- Four of these go into each power supply, 400,000 a year. Each one drives a wire clamp.
- Datum: the face of the brass contact bar on which the tip bears.
- Clamp cage: tapped M2.5 × 0.45. Its threaded roof spans 0.1 to 2.3 mm above the bar when open, and rises 2.5 mm to close.
- Plastic pocket round cage and head: 4.2 × 4.7 mm, with its roof 7.9 mm above the bar. A 3.6 mm hole in that roof admits the screwdriver. The screw must turn freely and never fall out.
- Screwdriver: flat blade, 0.6 × 3.5 mm.
- Load: 0.4 Nm of tightening torque, which gives 1,070 N of thrust on the tip.
- Indoors at 40 °C, with shaking during transport.

The screw stays at its height while the cage climbs, so its length follows from the cage's travel. The closed cage reaches 4.8 mm above the bar, and a 6 mm shank leaves 1.2 mm under the head.

The head is 4 mm across and 1.6 mm high. It turns inside the 4.2 mm pocket but cannot pass the 3.6 mm hole, so the screw is captive with 0.3 mm of end play. The slot is 0.8 mm deep, half the head's height, and 0.73 mm wide. A slot of 0.6 mm, the blade's own thickness, would leave no clearance, and the zinc would narrow it further, so the blade might not go in. The limits are 0.66 to 0.80 mm after plating, as is usual for slotted M2.5 screws, and 0.73 mm is their middle.

At the thread's root, 1.95 mm across, the thrust gives 1,070 / 2.98 = 360 MPa. If the shank carries the whole torque, that adds 16 × 400 / (π × 1.95³) = 275 MPa of shear. Together they make about √(360² + 3 × 275²) = 600 MPa. I therefore harden the boron steel to class 10.9, which yields at about 900 MPa.

At 400,000 a year it is cold headed and thread rolled, then hardened and zinc plated.

The model, in CadQuery:

```python
"""Terminal screw. Its tip lies on z = 0."""

import cadquery as cq

PLAY = 0.1
SCREW_D = 2.5
SCREW_L = 6
HEAD_D = 4
HEAD_H = 1.6
SLOT_W = 0.73  # 0.66 to 0.80 after plating, for a blade 0.6 thick
SLOT_DEEP = 0.8

screw = (
    cq.Workplane("XY")
    .circle(SCREW_D / 2)
    .extrude(SCREW_L)
    .faces(">Z")
    .workplane()
    .circle(HEAD_D / 2)
    .extrude(HEAD_H)
    .edges(">Z")
    .fillet(PLAY)
    .faces(">Z")
    .workplane()
    .rect(2 * HEAD_D, SLOT_W)
    .cutBlind(-SLOT_DEEP)
)

result = screw
```
